The longer jaw of a log grapple has two 7.94 mm steel tines, and each wants stiffening on its outer face, 600 pieces a year. Measured from the jaw's pivot, the tine's point is 590 mm inward and 35 mm down, its middle runs between 138 and 240 mm below the pivot, and a 44.5 mm cross tube comes through the face 4 mm inward and 85 mm down, with a pin's locking plate above it. If one point catches a root, that tine alone may take 8.4 kN at its tip, and the face scrapes along soil and bark.

Caught at one point, the bare tine sees about 180 MPa near its root. That is safe once, but this happens every day and the face also wears. A second plate of 4.76 mm S355 brings the thickness to 12.7 mm and the stress to about 130 MPa, and it takes the scraping.

It follows the tine's curve and stays 6 mm inside its edges along the middle, from 144 to 234 mm below the pivot. That step is the seat for a fillet weld all round, and lets the plate sit a little out of place without overhanging.

The lower edge's two long arcs have a radius of 329 mm, 6 mm less than the tine's own, and their centres lie within 1 mm of the tine's, so the step there holds at 6 to 6.5 mm. Arcs of 300 mm at the same corners would lose it. Where the tine turns up toward its point, about 445 mm inward of the pivot, the step would shrink to 1.8 mm, too little for the weld or for a plate out of place. Where the tine rises toward its root, about 200 mm inward, it would be 5.2 mm.

At the root it stops short of the cross tube, so the tube's own weld stays open to the torch and the pin's locking plate lies flat on the tine. Its corners there are rounded at 42 to 45 mm to spread the end of the weld. Toward the point it tapers away with the tine.

The model, in CadQuery:

```python
"""Doubler."""

import cadquery as cq

THIN = 4.76
DOUBLER = [(-56, -157, 42), (-72, -74, 42), (-135, -68, 45), (-185, -108, 100), (-275, -144, 300), (-478, -144, 270), (-563, -57, 2), (-570, -62, 2), (-470, -234, 329), (-190, -234, 329)]  # the 329 arcs run 6 inside the tine's 335


def outline(corners):
    """A sketch through corners (x, y) or (x, y, radius)."""
    points = [corner[:2] for corner in corners]
    sketch = cq.Sketch().polygon(points + points[:1])
    for x, y, *radius in corners:
        if radius:
            corner = cq.selectors.NearestToPointSelector((x, y, 0))
            sketch = sketch.reset().vertices(corner).fillet(radius[0])
    return sketch.reset()


blank = outline(DOUBLER)
t = THIN

result = cq.Workplane("XY").placeSketch(blank).extrude(t)
```
